Design one wall panel for the side of a pump container. It lets air in through a louvre that is welded onto its outer face.

- Height between the container's upper and lower rails: 2,355 mm. Width between its neighbours, a flat panel and a door frame: 1,338 mm. All edges are welded.
- The louvre's frame is 640 mm wide and 1,640 mm high outside, with a clear opening of 500 x 1,500 mm. Its middle is 109 mm ahead of the panel's middle and 45 mm below it.
- Frame and slats weigh about 17 kg.
- The panel must not narrow the louvre's opening, and has to leave a land for the frame's weld all round.
- The rails carry the container's loads; the panel only closes the wall.
- Rain, spray and road vibration. Five a year.

Since the rails carry the container, the panel can be thin: 2 mm S235, laser-cut and folded. A flat 2 mm sheet of this size would drum and would have a bare edge to weld, so both upright edges are folded inward by 28 mm. The folds stiffen the height of 2,355 mm, and lie flat against the neighbours for the seam.

The opening may be anything between the frame's inside and outside. I cut it 570 x 1,570 mm with 10 mm corners. That is 35 mm clear of the louvre's air way on every side, and leaves the frame 35 mm of sheet to lie on. The laser cuts it in the flat blank, before folding, so it costs no extra set-up.

The model, in build123d:

```python
"""Louvre panel."""

import math
from build123d import *

BEND_RADIUS = {1.5: 2, 2: 3, 3: 4, 4: 12, 5: 10, 6: 15, 8: 20}  # inside, by thickness
BOX_L, BOX_W, BOX_H, BOX_FRONT, BOX_Z = 6058, 2438, 2591, 700, 1400  # ISO 668, 20 feet
CASTING = (162, 178, 118)
BOX_SPAN = (BOX_W - 2 * CASTING[0], BOX_L - 2 * CASTING[0], BOX_H - 2 * CASTING[2])  # between the corner posts, and between the rails
BOX_MID = BOX_FRONT + BOX_L / 2
WALL_T = 2
WALL_RETURN = 28
SIDE_PANELS = 10
RIBBED_PANELS = 3
FLAT_PANELS = 3
SIDE_PANEL_W = BOX_SPAN[1] / SIDE_PANELS
FLAT_PANEL_W = (BOX_SPAN[1] - RIBBED_PANELS * SIDE_PANEL_W) / FLAT_PANELS
FLAT_YS = [BOX_MID + BOX_SPAN[1] / 2 - (FLAT_PANELS - k - 0.5) * FLAT_PANEL_W for k in range(FLAT_PANELS)]
LOUVRE_Y = 4480
LOUVRE_Z = 2650
LOUVRE = (640, 1640)
LOUVRE_RIM = 70
CUT = Mode.SUBTRACT


def outline(*corners):
    """A face through corners (x, y) or (x, y, radius)."""
    points, stops = [Vector(*c[:2]) for c in corners], []
    for k, p in enumerate(points):
        r = corners[k][2] if len(corners[k]) > 2 else 0
        back, on = (points[k - 1] - p).normalized(), (points[(k + 1) % len(points)] - p).normalized()
        half = math.radians(back.get_angle(on)) / 2
        reach = r / math.tan(half)
        stops.append((p + back * reach, p + (back + on).normalized() * (r / math.sin(half) - r) if r else None, p + on * reach))
    edges = []
    for k, (first, middle, last) in enumerate(stops):
        if (first - stops[k - 1][2]).length > 1e-6:
            edges.append(Edge.make_line(stops[k - 1][2], first))
        if middle is not None:
            edges.append(Edge.make_three_point_arc(first, middle, last))
    face = Face(Wire(edges))
    return face if face.normal_at().Z > 0 else outline(*corners[::-1])


def strip(points, t, r=None):
    """The section of a bent sheet whose middle runs through the points."""
    r, line, sides = r or BEND_RADIUS[t], [Vector(*p) for p in points], ([], [])
    for k, p in enumerate(line):
        before = (p - line[k - 1] if k else line[1] - p).normalized()
        after = (line[k + 1] - p).normalized() if k < len(line) - 1 else before
        left = Vector(-before.Y - after.Y, before.X + after.X) / (1 + before.dot(after)) * t / 2
        turn = before.cross(after).Z
        for corners, hand in zip(sides, (1, -1)):
            q = p + left * hand
            corners.append((q.X, q.Y, 0 if abs(turn) < 1e-9 else r if turn * hand > 0 else r + t))
    return outline(*sides[0], *sides[1][::-1])


def make_tray(width, height):
    """A flat panel whose upright edges are folded toward -z."""
    half, face = (width - WALL_T) / 2, -WALL_T / 2
    with BuildPart() as tray:
        extrude(Plane.XZ * strip([(-half, -WALL_RETURN), (-half, face), (half, face), (half, -WALL_RETURN)], WALL_T), amount=height / 2, both=True)
    return tray.part


def make_flat_panel():
    return make_tray(FLAT_PANEL_W, BOX_SPAN[2])


with BuildPart() as panel:
    add(make_flat_panel())
    with BuildSketch(), Locations((LOUVRE_Y - FLAT_YS[1], LOUVRE_Z - BOX_Z - BOX_H / 2)):
        RectangleRounded(LOUVRE[0] - LOUVRE_RIM, LOUVRE[1] - LOUVRE_RIM, 10)
    extrude(amount=-WALL_T, mode=CUT)

result = panel.part
```
